Each of a robot's two balancing struts stands in a steel fork and rocks about a pin; this is that pin. The fork's outer faces are 38 mm apart and the gap between its cheeks is 20.4 mm. Both cheeks are reamed to 25 mm in line. The strut's eye fills the gap with a PTFE-lined bush, 25 mm in bore and 20 mm wide.

The stronger strut pushes with 5 kN, always the same way, and rocks with every stroke of the arm. Nobody greases it. A fitter must be able to put the pin in from one side and take it out again. We need 600 a year.

With bore and width given, the question is whether a plain pin will do. The bush sees 5,000 / (25 × 20) = 10 MPa, modest for a PTFE lining. Bending is at most 2,500 N × 14.6 mm = 37 N m, or 24 MPa in a 25 mm pin. So it can be solid, without heat treatment or a grease hole.

I turn it from 42CrMo4 to 24.98 mm, which slides into the reamed cheeks by hand. A head of 30 × 3 mm stops it at one cheek. At the other, a groove of 23.9 × 1.3 mm begins 0.1 mm past the fork's face and takes a standard circlip. So the pin goes in and comes out at the head's side, but the circlip must be reached from the other. At the stronger strut a split cable gland stands less than 7 mm from the head, and the pin needs 44 mm to come out, so the gland comes off first. The tip tapers over 3 mm to find the second cheek.

The pin must not be drawn just anywhere in the stroke: the spring would throw the strut out of its fork with up to 5 kN. First the robot is moved to where that strut is longest, and held there. A stop inside the strut is then only about 0.5 mm away, and holds the spring once the pin is out. Even there the stronger strut pushes with about 2.5 kN, so the pin takes force to move, out or in. When it goes back, the eye stands that 0.5 mm out of line, and the tip's taper, 1.5 mm deep all round, pushes it over against the spring.

The part in CadQuery (millimetres):

```python
"""Fork pin."""

import cadquery as cq

FORK_SIZE = (76, 38)
STRUT_BUSH = (25, 28, 20)
CIRCLIP = (23.9, 1.3)


def turned(profile):
    """Revolves corners (diameter, z) about the z axis."""
    points = [(diameter / 2, z) for diameter, z in profile]
    return cq.Workplane("XZ").polyline(points).close().revolve(360, (0, 0), (0, 1))


JOURNAL = STRUT_BUSH[0] - 0.02


def clipped_journal(start, end):
    """Corners of a journal with a circlip's groove, and a taper that pushes the strut off its inner stop as the pin goes in."""
    root, width = CIRCLIP
    return [(JOURNAL, start), (JOURNAL, end), (root, end), (root, end + width), (JOURNAL, end + width), (JOURNAL, end + 3), (JOURNAL - 3, end + 6), (0, end + 6)]


result = turned([(0, -3), (29, -3), (30, -2.5), (30, 0), *clipped_journal(0, FORK_SIZE[1] + 0.1)])
```
